A turntable rests on its bearing by weight alone. This piece stops it from coming off when the machine is lifted or tipped. In normal work it touches nothing but the pin that it sits on.

- Pin: lower end 90 mm across, with an M10 thread on its axis, 26 mm deep.
- Housing round the pin: its end face lies 1 mm above the pin's end, 95 mm inside and 115 mm outside.
- The pin, housing and this piece are lowered together through a 115 mm hole.
- Nothing may reach more than 20 mm below the pin's end.
- Worst load: someone slings the whole 524 kg machine by its turntable, 5.1 kN.
- Dusty floors, 20 pieces a year.

A plain disc is enough. At 110 mm across it passes the 115 mm hole and still overlaps the housing by 7.5 mm all round.

It is 8 mm thick. If the machine hangs from the turntable, the rim is pushed down while the screw holds the middle. Across a diameter that bends the disc with roughly 70 MPa, which C45 bears easily.

The central hole is 11 mm with a 90° countersink, 22.4 mm wide and 5.7 deep, so the screw's head ends flush and the whole takes only 8 mm of the 20 available. One chamfered edge helps it through the hole.

It is turned from bar and parted off, which needs one holding.

The model, in FreeCAD:

```python
"""Retainer, drawn upside down: z = 0 is the face against the pin's end, and z runs downward from there."""

import FreeCAD as App
import Part
from FreeCAD import Vector

LEAD = 0.8  # lead-in chamfer of bores and shaft ends
CLEAR = {3: 3.4, 4: 4.5, 5: 5.5, 6: 6.6, 8: 9, 10: 11, 12: 13.5, 20: 22}  # ISO 273, medium
SINK = 2.24  # head of an ISO 10642 screw, in diameters
END_WASHER_T = 8
END_SCREW = 10
RETAINER_D = 110


def sunk_hole(part, top, d, sink_d):
    """Cut a through hole about z, with a 90 degree countersink at the height top."""
    sink_depth = (sink_d - d) / 2
    hole = Part.makeCylinder(d / 2, top + 2, Vector(0, 0, -1))
    sink = Part.makeCone(d / 2, sink_d / 2, sink_depth, Vector(0, 0, top - sink_depth))
    return part.cut(hole).cut(sink)


def rims(part, *spots):
    """The round edges about z at these (diameter, height)."""
    return [e for e in part.Edges if isinstance(e.Curve, Part.Circle)
            and any(abs(2 * e.Curve.Radius - d) < 1e-3 and (e.Curve.Center - Vector(0, 0, z)).Length < 1e-3
                    for d, z in spots)]


p = Part.makeCylinder(RETAINER_D / 2, END_WASHER_T)
p = p.makeChamfer(LEAD, rims(p, (RETAINER_D, END_WASHER_T)))
p = sunk_hole(p, END_WASHER_T, CLEAR[END_SCREW], SINK * END_SCREW)

result = p.removeSplitter()
Part.show(result)
```
